- Closes the underside of a hobby servo, backs its circuit board and takes the case screws' heads. Datum: middle of the underside, z up, x toward the lead.
- Case rim at z = 2.8 mm: 40.3 x 20.1 outside, 38.25 x 18.05 inside, with screw posts of 2 mm radius in the corners.
- Four 2 mm screws on 35.4 x 15.2; heads 3 mm across and 1.3 high, seated at z = 2 and not standing out below.
- Board underside at z = 3.6, from x = -18.7 to 16.5, 17.4 wide. Motor tags reach down to z = 2.6; 1.5 mm lead cores lie under the board.
- Soft lead exit at the +x end: neck 6.4 wide and 3 high, centred on z = 2.8. Its inner flange is 8 wide, from x = 17.1 to 18.1, with its foot at z = 0.8; above z = 2.8 it reaches on to the case's end wall at x = 19.1.
- Grit, -10 to 50 °C. 50,000 a year.

The cover must locate itself, support the board and clamp the lead exit within a few millimetres of height. At this volume it is moulded, in glass-filled PBT for stiffness.

The floor is 1.2 mm thick, which leaves 1.4 mm under the motor tags and 0.9 mm under the lead cores. A lip rises 0.65 mm above the seam, with 0.08 mm of play inside the case. It centres the cover, covers the seam against grit and stops 0.15 mm short of the board.

The screw holes are 2.15 mm, counterbored to 3.2 mm up to z = 2. The heads lie 0.7 mm inside, on 0.8 mm of plastic. At the bevelled lead end the counterbores open to the outside.

The notch for the lead exit has its floor at z = 1.5, while the free neck would reach 1.3, so closing the case squeezes it. A groove down to z = 0.8 holds the flange's foot against a pull.

The model, in CadQuery:

```python
"""Bottom cover. Origin: the middle of its underside."""

import math
import cadquery as cq

LENGTH = 40.7
WIDTH = 20.5
CORNER_R = 0.8
EDGE_R = 0.2
INSIDE_R, ROOT_R = 0.4, 0.3  # inside corners of the mouldings: upright, and at floors and ribs
LOWER_SEAM_Z, UPPER_SEAM_Z = 2.8, 27.4
DRAFT = 0.5
SHUT_OFF = 3  # draft where the steel of a mould shuts on steel
LIP_PLAY = 0.08
LEAD_IN = 0.3
SCREW_PITCH = (35.4, 15.2)
SCREW_SEAT_Z = 2
PASSAGE_D = 2.15
COUNTERBORE_D = 3.2
POST_R = 2
DECK_Z = 23.1
CASE_WALL = 1.4  # at the deck; the draft thins it toward the rim
FLOOR_T, BOTTOM_LIP_T = 1.2, 0.9
RELIEF_GROOVE_Z, RELIEF_PLAY = 0.8, 0.1  # the groove for the strain relief's inner flange
END_BEVEL, BEVEL_TOP = 1.1, 2.5
MOTOR_L = 18.5
BOARD_T = 1
BOARD_Z = DECK_Z - MOTOR_L - BOARD_T
BOARD_PLAY = 0.15
RELIEF_NECK_W, RELIEF_NECK_H, RELIEF_FLANGE_T, RELIEF_RIM = 6.4, 2.6, 1, 0.8


def lean(height, angle=DRAFT):
    return height * math.tan(math.radians(angle))


RIM_SHRINK = lean(UPPER_SEAM_Z - LOWER_SEAM_Z)  # what the draft takes off each side at the lower seam
ROOM_INSET = CASE_WALL - lean(DECK_Z - LOWER_SEAM_Z)  # the middle case's room at the lower seam
END_WALL_X = (LENGTH / 2 - ROOM_INSET, LENGTH / 2 - RIM_SHRINK)
RELIEF_STEP = LIP_PLAY + BOTTOM_LIP_T + lean(LOWER_SEAM_Z)  # so much further in lies the bottom cover's end wall
RELIEF_FLANGE_W = RELIEF_NECK_W + 2 * RELIEF_RIM


def drafted(outline, z, height, angle=DRAFT):
    """A solid from z up or down, its sides leaning in by angle; outline(d) is its plan drawn in by d."""
    start = outline(0).moved(cq.Location((0, 0, z)))
    end = outline(lean(abs(height), angle)).moved(cq.Location((0, 0, z + height)))
    return cq.Workplane("XY").placeSketch(start, end).loft(ruled=True)


def case_outline(inset=0.0):
    """The plan of the case, drawn in by inset."""
    return (
        cq.Sketch()
        .rect(LENGTH - 2 * inset, WIDTH - 2 * inset)
        .vertices()
        .fillet(max(CORNER_R - inset, 0.3))
        .reset()
    )


def room_outline(inset, post_r, inside_r=INSIDE_R):
    """The plan of a room inside the walls, round the four screw posts."""
    x, y = LENGTH / 2 - inset, WIDTH / 2 - inset
    px, py = SCREW_PITCH[0] / 2 - post_r, SCREW_PITCH[1] / 2 - post_r
    points = [
        (x, -py), (x, py), (px, py), (px, y),
        (-px, y), (-px, py), (-x, py), (-x, -py),
        (-px, -py), (-px, -y), (px, -y), (px, -py),
        (x, -py),
    ]
    return (
        cq.Sketch()
        .polygon(points)
        .vertices("not (>X or <X or >Y or <Y)")
        .fillet(post_r)
        .reset()
        .vertices(">X or <X or >Y or <Y")
        .fillet(inside_r)
        .reset()
    )


def room(inset, post_r):
    """The outline of a room as a function of how far it is drawn in."""
    return lambda d: room_outline(inset + d, post_r + d, INSIDE_R - d)


lip_top, end_x = BOARD_Z - BOARD_PLAY, END_WALL_X[1]
bevel = (
    cq.Workplane("XZ")
    .polyline([(end_x - END_BEVEL, 0), (end_x + 1, 0), (end_x + 1, BEVEL_TOP), (end_x, BEVEL_TOP)])
    .close()
    .extrude(WIDTH, both=True)
)
cover = (
    drafted(lambda d: case_outline(RIM_SHRINK + d), LOWER_SEAM_Z, -LOWER_SEAM_Z)
    .cut(bevel)
    .faces("<Z")
    .edges()
    .chamfer(EDGE_R)
)

# Lip that locates it in the middle case and backs the board
lip = drafted(room(ROOM_INSET + LIP_PLAY, POST_R + LEAD_IN / 2), LOWER_SEAM_Z, lip_top - LOWER_SEAM_Z, SHUT_OFF)
hollow = drafted(
    room(ROOM_INSET + LIP_PLAY + BOTTOM_LIP_T, POST_R + LEAD_IN / 2 + BOTTOM_LIP_T), lip_top, FLOOR_T - lip_top
)
cover = (
    cover.union(lip)
    .cut(hollow)
    .faces(cq.selectors.NearestToPointSelector((0, 0, FLOOR_T)))
    .edges()
    .fillet(ROOT_R)
)

# Notch for the strain relief; for its inner flange a gap in the lip and a groove in the floor
flange_gap = RELIEF_FLANGE_W + 2 * RELIEF_PLAY
neck_notch = cq.Workplane("XY", origin=(END_WALL_X[0], 0, LOWER_SEAM_Z - RELIEF_NECK_H / 2)).box(
    2 * CASE_WALL, RELIEF_NECK_W, lip_top, centered=(True, True, False)
)
lip_gap = cq.Workplane("XY", origin=(END_WALL_X[0], 0, LOWER_SEAM_Z)).box(
    2 * CASE_WALL, flange_gap, lip_top, centered=(True, True, False)
)
groove_w = RELIEF_FLANGE_T + RELIEF_PLAY
groove = cq.Workplane("XY", origin=(END_WALL_X[0] - RELIEF_STEP - groove_w, 0, RELIEF_GROOVE_Z)).box(
    groove_w, flange_gap, FLOOR_T + ROOT_R - RELIEF_GROOVE_Z, centered=(False, True, False)
)
cover = cover.cut(neck_notch).cut(lip_gap).cut(groove)

# Screw holes; at the bevel their counterbores open to the end
passages = cq.Workplane("XY").rarray(*SCREW_PITCH, 2, 2).circle(PASSAGE_D / 2).extrude(LOWER_SEAM_Z)
counterbores = cq.Workplane("XY").rarray(*SCREW_PITCH, 2, 2).circle(COUNTERBORE_D / 2).extrude(SCREW_SEAT_Z)
openings = (
    cq.Workplane("XY")
    .pushPoints([(SCREW_PITCH[0] / 2 + COUNTERBORE_D / 2, j * SCREW_PITCH[1] / 2) for j in (-1, 1)])
    .rect(COUNTERBORE_D, COUNTERBORE_D)
    .extrude(SCREW_SEAT_Z)
)
cover = cover.cut(passages).cut(counterbores).cut(openings)

result = cover
```
